- Joins two removable wing halves to the foam fuselage of a small drone.
- Datum: x from the centre plane, y aft from the wing's leading edge, z up from the belly.
- Fuselage pocket: 38.8 mm wide, y 2 to 108. It is split at x 0: the fuselage's halves close from both sides, their walls open at the spar, the wing channels and the connectors. Payload and plugs must pass down through the middle.
- Spar: 6 mm tube across at y 35, z 52.2, slid in from the side.
- Each wing has two channels, 7.2 mm wide, from x 38 to 60.8, centred at y 15.5 and 95. Their roof is at z 49.8 from x 53 outward, and rises to 50.1 nearer the fuselage. An M2 screw comes down at x 56 in each.
- Wing connectors: 20 × 6.5 × 12 mm, mating at x ±27, y 57, z 50; they need 0.5 mm of float.
- A cover's M2 screws land at x ±18.3, y 33, z 59.5.
- Board screws with 5.7 mm heads pass at x ±15.25, y 42.5 and 73.
- Leads run aft through the pocket's rear end into the tail boom, whose 10 mm bore is centred at x 0, z 46.5.
- Rotor thrust twists each wing: 5.2 N up or down at each channel screw.
- 3,000 needed yearly.

Foam cannot hold screws or a sliding spar, so one stiff frame gathers all these interfaces and spreads their load into the pocket. At this volume an injection moulding in PC-ABS carries every seat in one piece, and it glues well.

The frame is 2 mm thick and runs round the edge, which leaves the middle open on both sides of the spar. Four tongues, 7 × 3 mm, reach out to x 60.5 into the wings and hold brass inserts for the screws. With 5.2 N at a lever of 36.6 mm, a tongue sees 190 N·mm / 10.5 mm³ = 18 MPa, safe for PC-ABS.

The spar is borne by a bush at each side, x 15 to 21.5, with a lead-in. Between them it runs under a half pipe, open below, so the mould needs no long side core. Slides from both sides form the bushes and the connector seats, which are 0.5 mm larger all round than the connector. Flutes in the frame let the board screws' heads pass, and two bosses carry the cover's inserts.

The model, in CadQuery:

```python
"""Wing carrier."""

import math
import cadquery as cq

FIT = 0.1  # room at the frame's glued ends, and round the spar
DRAFT = 2  # of the arch over the boom's leads, degrees
TAPER, DEEP_TAPER = 1, 0.6  # draft of the injection mouldings, and of their deep ribs and bores, degrees
SHELL = 1.2
INSERT_D = 3
INSERT_LENGTH = 3
HATCH_MOUTH_X, HATCH_MOUTH_Y = 19.4, (2, 108)
HATCH_SCREW_X = 18.3
HATCH_SCREW_Y = 33
HATCH_SEAT_Z = 59.5
WING_SCREW_X, WING_SCREWS = 56, [(15.5, 56.5, 10), (95, 53.3, 6)]  # y, z under the head, length
TONGUE_WIDTH = 7
TONGUE_Z = (46.8, 49.8)
TONGUE_END = 60.5
CARRIER_Z, CARRIER_FRAME, CARRIER_RIB_TOP, SPAR_BUSH_X = (44.5, 55.5), 2, 58.5, (15, 21.5)
ROOT_PLATE_Z = (45.5, 46.7)
SPAR_Y = 35
SPAR_Z = 52.2
SPAR_D = 6
PLUG_X = 27
PLUG_Y = 57
PLUG_WIDTH = 20
PLUG_HEIGHT = 6.5
SOCKET_LENGTH = 12
SOCKET_FLOAT = 0.5
BOOM_D = 12
BOOM_WALL = 1
BOOM_Z = 46.5
STACK_Y = 57.8
STACK_PITCH = 30.5
STACK_FLUTE = 5.9
PLUG_Z = ROOT_PLATE_Z[1] + PLUG_HEIGHT / 2


def about(middle, size):
    return middle - size / 2, middle + size / 2


def round_bar(start, end, d):
    way = cq.Vector(*end) - cq.Vector(*start)
    return cq.Solid.makeCylinder(d / 2, way.Length, cq.Vector(*start), way)


def wedge(us, vs, ends, plane="XY"):
    """A drafted box on the XY or YZ plane, that narrows from its first end to its second."""
    start, end = ends
    u, v, way = sum(us) / 2, sum(vs) / 2, math.copysign(1, end - start)
    if plane == "YZ":
        base = cq.Plane(origin=(start, u, v), xDir=(0, 1, 0), normal=(way, 0, 0))
    else:
        base = cq.Plane(origin=(u, v, start), xDir=(1, 0, 0), normal=(0, 0, way))
    return cq.Workplane(base).rect(us[1] - us[0], vs[1] - vs[0]).extrude(abs(end - start), taper=TAPER)


def parted(us, vs, ends, parting):
    """A box that is drafted both ways from the mould's parting."""
    return wedge(us, vs, (parting, ends[0])).union(wedge(us, vs, (parting, ends[1])))


def pin(start, end, d, angle=TAPER):
    """A drafted boss or core pin: d across at its start, and narrower at its end; a negative angle widens it."""
    way = cq.Vector(*end) - cq.Vector(*start)
    return cq.Solid.makeCone(d / 2, d / 2 - way.Length * math.tan(math.radians(angle)), way.Length, cq.Vector(*start), way)


def carrier_side_cores():
    """Moulded from the port side: the spar's bush with its lead-in, the seat of the wing's socket, and the window for its leads."""
    (inner, mouth), back, bore, reach = SPAR_BUSH_X, PLUG_X - SOCKET_LENGTH, SPAR_D + 2 * FIT, 80
    grow = 2 * (reach - back) * math.tan(math.radians(TAPER))
    return [
        pin((inner, SPAR_Y, SPAR_Z), (reach, SPAR_Y, SPAR_Z), bore, -DEEP_TAPER),
        pin((mouth - 0.4, SPAR_Y, SPAR_Z), (mouth, SPAR_Y, SPAR_Z), bore, -45),
        round_bar((mouth, SPAR_Y, SPAR_Z), (reach, SPAR_Y, SPAR_Z), bore + 1.6),
        wedge(about(PLUG_Y, PLUG_WIDTH + 2 * SOCKET_FLOAT + grow), about(PLUG_Z, PLUG_HEIGHT + 2 * SOCKET_FLOAT + grow), (reach, back), "YZ"),
        wedge(about(PLUG_Y, PLUG_WIDTH - 3), about(PLUG_Z, PLUG_HEIGHT - 2), (back, back - SHELL), "YZ"),
    ]


def spar_guide():
    """Between its bushes the spar runs under a half pipe."""
    return round_bar((-SPAR_BUSH_X[0], SPAR_Y, SPAR_Z), (SPAR_BUSH_X[0], SPAR_Y, SPAR_Z), SPAR_D + 2 * FIT)


cheek, (inner, mouth) = (HATCH_MOUTH_X - CARRIER_FRAME, HATCH_MOUTH_X), SPAR_BUSH_X
front, rear, wall = HATCH_MOUTH_Y[0] + FIT, HATCH_MOUTH_Y[1] - FIT, SOCKET_FLOAT + SHELL

carrier = cq.Workplane(obj=round_bar((0, SPAR_Y, SPAR_Z), (mouth, SPAR_Y, SPAR_Z), SPAR_D + 2.8))
carrier = carrier.cut(cq.Workplane("XY", origin=(0, SPAR_Y, 40)).box(inner, 10, SPAR_Z - 40, centered=(False, True, False)))
carrier = carrier.union(parted(cheek, (front, rear), CARRIER_Z, SPAR_Z))

rib = (
    cq.Workplane("YZ", origin=(cheek[0], 0, 0))
    .polyline([
        (HATCH_SCREW_Y, CARRIER_Z[1]),
        (WING_SCREWS[1][0], CARRIER_Z[1]),
        (PLUG_Y + PLUG_WIDTH, CARRIER_RIB_TOP),
        (HATCH_SCREW_Y, CARRIER_RIB_TOP),
    ])
    .close()
    .extrude(CARRIER_FRAME)
)
carrier = carrier.union(rib.intersect(wedge(cheek, (front, rear), (SPAR_Z, CARRIER_RIB_TOP))))  # bridges the window of the wing's socket

for y, _, _ in WING_SCREWS:  # tongues that the wing screws go into
    root = sum(cheek) / 2
    tongue = (
        cq.Workplane("XY", origin=(root, y, TONGUE_Z[0]))
        .box(TONGUE_END - root, TONGUE_WIDTH, TONGUE_Z[1] - TONGUE_Z[0], centered=(False, True, False))
        .edges("|Z and >X")
        .fillet(2.5)
        .cut(round_bar((WING_SCREW_X, y, TONGUE_Z[0]), (WING_SCREW_X, y, TONGUE_Z[1]), INSERT_D))
    )
    carrier = carrier.union(tongue)

carrier = carrier.union(pin((HATCH_SCREW_X, HATCH_SCREW_Y, SPAR_Z), (HATCH_SCREW_X, HATCH_SCREW_Y, HATCH_SEAT_Z), 2 * INSERT_D + 0.2))
carrier = carrier.cut(round_bar((HATCH_SCREW_X, HATCH_SCREW_Y, HATCH_SEAT_Z - INSERT_LENGTH - 0.3), (HATCH_SCREW_X, HATCH_SCREW_Y, HATCH_SEAT_Z), INSERT_D))
carrier = carrier.union(
    parted((PLUG_X - SOCKET_LENGTH - SHELL, cheek[1]), about(PLUG_Y, PLUG_WIDTH + 2 * wall), about(PLUG_Z, PLUG_HEIGHT + 2 * wall), SPAR_Z)
)  # seat of the wing's socket

flutes = [
    pin((STACK_PITCH / 2, y, SPAR_Z), (STACK_PITCH / 2, y, end), STACK_FLUTE, -DEEP_TAPER)
    for y in about(STACK_Y, STACK_PITCH)
    for end in (CARRIER_Z[0], CARRIER_RIB_TOP)
]
for tool in (*carrier_side_cores(), spar_guide(), *flutes):
    carrier = carrier.cut(tool)

carrier = carrier.mirror("YZ", union=True)
for ys in ((front, front + CARRIER_FRAME), (rear - CARRIER_FRAME, rear)):
    carrier = carrier.union(parted(about(0, 2 * HATCH_MOUTH_X), ys, CARRIER_Z, SPAR_Z))

# arch over the boom's leads
r, arch_mouth = BOOM_D / 2 - BOOM_WALL, 40
grow = (BOOM_Z - arch_mouth) * math.tan(math.radians(DRAFT))
arch = (
    cq.Workplane("XZ", origin=(0, rear + 1.5 * CARRIER_FRAME, 0))
    .moveTo(-r, BOOM_Z)
    .lineTo(-r - grow, arch_mouth)
    .lineTo(r + grow, arch_mouth)
    .lineTo(r, BOOM_Z)
    .threePointArc((0, BOOM_Z + r), (-r, BOOM_Z))
    .close()
    .extrude(3 * CARRIER_FRAME)
)
carrier = carrier.cut(arch)

result = carrier
```
